The foot of a depth gauge is a hard sleeve that comes off for changing the measuring point. This part joins the sleeve permanently to a thread and locks it on the gauge's stem.

Measured from the foot's face:

- Sleeve: 17 mm outside, bore 14.5 mm from 15 mm up to its open end at 30 mm. A step at 15 mm must seat on the stem's end, and nothing may keep it from doing so.
- Stem: thread M12 x 0.75 from 15 to 30.5 mm, then a plain land 10.8 mm across up to 34.5 mm, then thread again.
- A fixed collar begins at 37 mm.
- Locking and release with one small hand tool; no damage to the thread.
- Sideways knock of 100 N at the foot's face.
- Grit and steel dust.
- Make 3,000 a year.

The land on the stem invites radial screws: it is smaller than the thread, so their marks can't stop the ring from coming off. Three tapped M2.5 holes, 120 degrees apart, stand over its middle at 32.5 mm. The wall there is 2.5 mm and the land lies 0.6 mm below it, so a 3 mm set screw ends 0.1 mm under the surface.

Below the ring a bush, 14.45 mm across, runs 12 mm into the sleeve. That gives π × 14.45 × 12 = 545 mm² for adhesive, with a 0.05 mm fit. The bush ends 3 mm short of the sleeve's step, so the step alone seats on the stem.

The M12 x 0.75 thread runs through both and engages over 12.5 mm, about one diameter, to take the knock. The visible ring is 5 mm long, 17 mm across like the sleeve, and clears the collar by 2 mm. It is turned in stainless 303, cross drilled and polished.

The part in FreeCAD (millimetres):

```python
"""Lock ring. The foot sleeve is bonded on its threaded bush, so the set screws lock both."""

import FreeCAD as App
import Part
from FreeCAD import Vector

SLIP = 0.05
FINE_D = 12
EDGE = 0.3
FOOT_D = 17
SLEEVE_L = 30
RING_L = 5
SLEEVE_BORE = 14.5
BUSH_Y = 18
SET_D = 2.5
SET_MOUTH = 2.9
SET_Y = SLEEVE_L + RING_L / 2
SET_ANGLES = (-40, 80, 200)


def disc(d, z0, z1):
    """A round length on the axis of the piece that is being built."""
    return Part.makeCylinder(d / 2, z1 - z0, Vector(0, 0, z0))


def rims(part, d, *heights):
    """The round edges of diameter d at these heights."""
    return [e for e in part.Edges
            if isinstance(e.Curve, Part.Circle) and abs(e.Curve.Radius - d / 2) < 1e-3
            and any(abs(e.Curve.Center.z - z) < 1e-3 for z in heights)]


def radial(angle):
    """The direction outward from the ring's axis; angle 0 points to -Y."""
    return App.Rotation(Vector(0, 0, 1), angle).multVec(Vector(0, -1, 0))


top = SLEEVE_L + RING_L
ring = disc(FOOT_D, SLEEVE_L, top)
ring = ring.fuse(disc(SLEEVE_BORE - SLIP, BUSH_Y, SLEEVE_L)).removeSplitter()
ring = ring.cut(disc(FINE_D, BUSH_Y, top))
ring = ring.makeChamfer(EDGE, rims(ring, SLEEVE_BORE - SLIP, BUSH_Y))
ring = ring.makeChamfer(EDGE / 2, rims(ring, FOOT_D, SLEEVE_L, top) + rims(ring, FINE_D, BUSH_Y, top))
for a in SET_ANGLES:
    centre = Vector(0, 0, SET_Y)
    out = radial(a)
    ring = ring.cut(Part.makeCylinder(SET_D / 2, FOOT_D, centre, out))
    tip = centre + out * (FOOT_D / 2 - SET_MOUTH / 2)
    ring = ring.cut(Part.makeCone(0, SET_MOUTH, SET_MOUTH, tip, out))

result = ring
Part.show(result)
```
